The spindle that lets a glass lifter's head rotate runs in two sealed 6207 bearings (35 × 72 × 17 mm) in one housing, bored 71.98 mm, and this part keeps their outer rings 36 mm apart. A second spacer, 44 mm in outside diameter, does the same for the inner rings and turns with the spindle inside this one. When the loaded head is tilted 20° the bearings are pushed along their axis with up to 1.2 kN. One is needed per lifter, 150 a year.

Length is what matters here: 36 mm, the same as the inner spacer, so that neither ring of a bearing is pushed sideways against the other.

The outside is 71.8 mm, which slides into the 71.98 mm bore by hand and still centres itself. The inside is 64 mm. The ring then presses only on the outer rings, stays off the seals and leaves 10 mm all round to the turning inner spacer.

Strength decides nothing: 1.2 kN on 832 mm² is 1.4 MPa. Mild steel tube will do, turned so that bore, outside and end faces run true, and zinc plated. Starting from tube instead of bar saves boring out most of the metal.

The part in build123d (millimetres):

```python
"""Outer spacer."""

from build123d import *

HUB_BEARING_D = 72
HUB_SPACER_L = 36
CUT = Mode.SUBTRACT
ON_BASE = (Align.CENTER, Align.CENTER, Align.MIN)


def rod(d, start, end, on=Location(), mode=Mode.ADD):
    with Locations(on * Pos(0, 0, start)):
        Cylinder(d / 2, end - start, align=ON_BASE, mode=mode)


bore = HUB_BEARING_D - 8
d = HUB_BEARING_D - 0.2
length = HUB_SPACER_L

with BuildPart() as ring:
    rod(d, 0, length)
    rod(bore, 0, length, mode=CUT)

result = ring.part
```
